- Job: hold a radio tag reader close to the floor under a guided robot, so that it reads 125 kHz tags as the robot passes over them.
- The reader is a flat box, 48 x 80 x 12 mm, 60 g, with two screw ears 60 mm apart across the robot. Its top must lie 38 mm above the floor and its centre 80 mm behind the drive axle.
- The robot's steel deck is overhead, underside 106 mm above the floor, and solid from 14 to 92 mm behind the axle. Two M4 holes are tapped in it 39 mm behind the axle, 30 mm to each side of the robot's middle.
- The coil fills most of the box, and a metal plate close to it shortens its range.
- Small jolts from door strips; damp air. 150 robots a year, one each.

Metal plate beside the coil is ruled out, so this is plastic. At 150 a year a mould isn't worth making, and PA12 is printed to shape.

The bracket steps down 68 mm in a Z: an upper flange under the deck, a web, and a lower flange that reaches back over the reader. All three are 4 mm thick and 80 mm wide. Plastic is far less stiff than metal, and a plain Z would nod at each jolt. A 3 mm rib in the middle therefore fills both inner corners, running from each flange's end nearly to the far end of the web. It lies above the lower flange and below the upper one, so both mounting faces stay flat.

Threads cut in plastic wear when a reader is changed, so two 4 mm holes take melted-in M3 inserts. The deck screws pass through 4.5 mm holes.

The model, in FreeCAD:

```python
"""Reader bracket. z = 0 is the floor; x points to the robot's back, from the web's middle, 54 mm behind the drive axle."""

import FreeCAD as App
import Part
from FreeCAD import Vector

DECK_Z = 106
HANGER_T, HANGER_W, HANGER_LOW, HANGER_FLANGES, HANGER_BOLTS = 4, 80, 38, (26, 40), 60
HANGER_REACH = 26
HANGER_BOLT_BACK = 15
READER_RIB = 3


def plate(points, width):
    """A profile in x and z, extruded along y to a width centred on y = 0."""
    face = Part.Face(Part.makePolygon(points + [points[0]]))
    face.translate(Vector(0, -width / 2, 0))
    return face.extrude(Vector(0, width, 0))


def bent(points, t, width):
    """A strip of sheet along y, bent at an inner radius of t; points are its middle line in x and z."""
    front, top, bottom, back = points
    up, corner = Vector(0, 0, t / 2), Vector(t / 2, 0, t / 2)
    strip = plate([front + up, top + corner, bottom + corner, back + up,
                   back - up, bottom - corner, top - corner, front - up], width)
    for radius, bends in ((t, (top - corner, bottom + corner)), (2 * t, (top + corner, bottom - corner))):
        edges = [e for e in strip.Edges if any((e.CenterOfMass - p).Length < 0.01 for p in bends)]
        strip = strip.makeFillet(radius, edges)
    return strip


def hanger_line():
    high, low = DECK_Z - HANGER_T / 2, HANGER_LOW + HANGER_T / 2
    return [Vector(-HANGER_FLANGES[0], 0, high), Vector(0, 0, high), Vector(0, 0, low), Vector(HANGER_FLANGES[1], 0, low)]


def hanger(sensor_hole):
    part = bent(hanger_line(), HANGER_T, HANGER_W)
    holes = []
    for s in (1, -1):
        y = s * HANGER_BOLTS / 2
        holes.append(Part.makeCylinder(2.25, 10, Vector(-HANGER_BOLT_BACK, y, DECK_Z - 5)))
        holes.append(Part.makeCylinder(sensor_hole / 2, 10, Vector(HANGER_REACH, y, HANGER_LOW - 5)))
    return part.cut(holes)


front, top, bottom, back = hanger_line()
bracket = hanger(4)  # for M3 inserts
rib = plate([front, Vector(0, 0, bottom.z + 2 * HANGER_T), Vector(HANGER_T, 0, bottom.z),
             back, Vector(0, 0, top.z - 2 * HANGER_T), Vector(-HANGER_T, 0, top.z)], READER_RIB)

result = bracket.fuse(rib).removeSplitter()
Part.show(result)
```
